- Holds the outer ring of a crossed roller bearing in its housing, in the joint that turns a robot's forearm.
- The bearing is 70 × 100 × 13 mm. Its outer ring is split, must be clamped axially, and begins at about 85 mm diameter. The inner ring turns.
- The ring stands 0.5 mm proud of the housing's face, which is 124 mm across.
- Afterwards the housing slides into a bore of 124.1 mm, this part first. The bore narrows to a cast 118 mm at 10 mm from the bearing's face.
- A gear wheel turns behind: its 80 mm hub passes through this part, and its 108 mm rim runs 12 mm from the bearing's face.
- Tilting moment on the bearing about 75 N m at rest, several times that in motion.
- In grease; 1,500 a year.

A flat ring does this job, so it is laser cut and zinc plated. It is 6 mm thick, in S355, because 4 mm of S235 would be too weak, as the sum below shows.

The 90 mm bore overlaps the bearing's outer ring by 5 mm, stays off the turning inner ring and leaves 5 mm round the wheel's hub. The outside is 122 mm, which clears the 124.1 mm bore by 1 mm all round.

Eight M4 screws sit on a 111 mm circle. That leaves 3.25 mm between each 4.5 mm hole and the bearing's edge, and as much to the rim. At rest the most loaded screw sees 4 × 75 / (8 × 0.111) = 340 N, about an eighth of its 2.6 kN preload.

Because the bearing stands proud, the plate bears on it and never on the housing, so that the split ring is always clamped. A 4 mm plate in S235 would be too weak for that. The screws pull 5.5 mm outside the bearing's edge, and at only 1.2 kN each they would bend such a plate to 6 × 8 × 1,200 × 5.5 / (2π × 4² × 45 × ln(61/45)) = 230 N/mm², the yield point of S235. An M4 is commonly tightened to 4 kN or more, at which it would dish until its rim met the housing.

So the plate is 6 mm thick, in S355, with low-headed M4 × 16 screws (DIN 7984) tightened to 2 N m, about 2.6 kN each. They reach 9.5 mm into the housing, whose threads are 10 mm deep. The stress is then about 300 N/mm² beside the holes, and the rim dips by about 0.2 mm of the 0.5 mm gap. At 4 kN a screw the stress there would be about 460 N/mm², beyond the yield point of S355, so the screws need a torque wrench.

Plate and low screw heads together take 8.8 mm of the 12 mm in front of the wheel's rim. Ordinary 4 mm heads would reach 10 mm, where the bore narrows to 118 mm. That is just the width across the heads, so a rough casting could keep the housing off its seat.

The model, in CadQuery:

```python
"""Roll retainer."""

import cadquery as cq

CLEAR = {3: 3.4, 4: 4.5, 5: 5.5, 6: 6.6, 8: 9, 10: 11, 12: 13.5, 16: 18}  # ISO 273
RETAINER, RETAINER_THICK = (90, 122), 6  # of S355, with low-headed screws at 2 N m: a 4 mm plate would dish

ring = (
    cq.Workplane("XY")
    .circle(RETAINER[1] / 2)
    .circle(RETAINER[0] / 2)
    .polarArray(111 / 2, 22.5, 360, 8)
    .circle(CLEAR[4] / 2)
    .extrude(RETAINER_THICK)
)

result = ring
```
